This small bezel frames a camera's wide-angle lens and holds the window in front of it. Heights are forward from the flat shell face on which it stands, along the lens axis: the shell has a 9.6 mm hole, the parts round the bezel have bores of about 12.45 mm up to 3.1 mm, and the window, 9.2 mm across and 0.7 mm thick, comes in from behind with its front at 2.3 mm. The lens's domed front glass, 5.2 mm across, has its crown at 1.1 mm, inside a barrel whose 6 mm mouth lies at 1.2 mm; the lens sees 42° to each side of the axis at the picture's corners. No load beyond a fingertip, room air with dust, stray light from lamps nearby; 20,000 a year.

Stray light and the corners of the picture decide the inside. The outermost ray passes the barrel's mouth 3 mm from the axis. It moves out by tan 42° = 0.90 mm for each millimetre of air, and by 0.50 mm in the window, which bends it to 26.5°. At the bezel's front, 3.9 mm up, it is 3 + 2.0 x 0.90 + 0.7 x 0.50 = 5.15 mm from the axis, and the opening there has a radius of 5.3 mm. The tightest place is 3.1 mm up: 3 + 1.2 x 0.90 + 0.7 x 0.50 = 4.43 mm in a radius of 4.5 mm. So nothing shades the picture while bezel and lens are centred; 0.1 mm off, the outermost rays may graze the edge, so look at the picture's corners on the first samples. Black ABS keeps reflections of the lamps down.

The window rests against a ledge with an 8 mm opening, which overlaps the glass by 0.6 mm all round. Its pocket widens slightly to the rear, so the glass drops in easily and is glued.

Outside, the bezel is 12.2 mm across and fills the bores with about 0.1 mm of play on each side. It stands 0.8 mm proud of them, with a rounded edge of 0.35 mm. The mould parts where this rounding begins, at the widest place, so the front face has no seam; a fine one runs round the side, 0.45 mm in front of the parts round the bezel.

CAD program (CadQuery, mm):

```python
"""Wide surround. The lens axis is the y axis and the front looks to -y; the shell face, from which the brief counts heights, is at y = -27.7."""

import cadquery as cq

FRONT_Y = -27.7
WIDE_D = 12.2
BEZEL_Y = -31.6
WIDE_GLASS = (9.2, -30)

rim, (glass, seat) = WIDE_D / 2, WIDE_GLASS

# Profile (radius, y), with the outer front corner rounded
profile = (
    cq.Sketch()
    .polygon([
        (rim - 0.8, BEZEL_Y),
        (rim + 0.03, BEZEL_Y),
        (rim - 0.03, FRONT_Y - 0.3),
        (rim - 0.3, FRONT_Y),
        (glass / 2 + 0.2, FRONT_Y),
        (glass / 2 + 0.1, seat),
        (4, seat),
        (4.5, seat - 0.8),
        (4.9, seat - 0.9),
        (rim - 0.8, BEZEL_Y),
    ])
    .vertices(">X")
    .fillet(0.35)
    .reset()
)

surround = cq.Workplane("ZY").placeSketch(profile).revolve(360, (0, 0, 0), (0, 1, 0))

result = surround
```
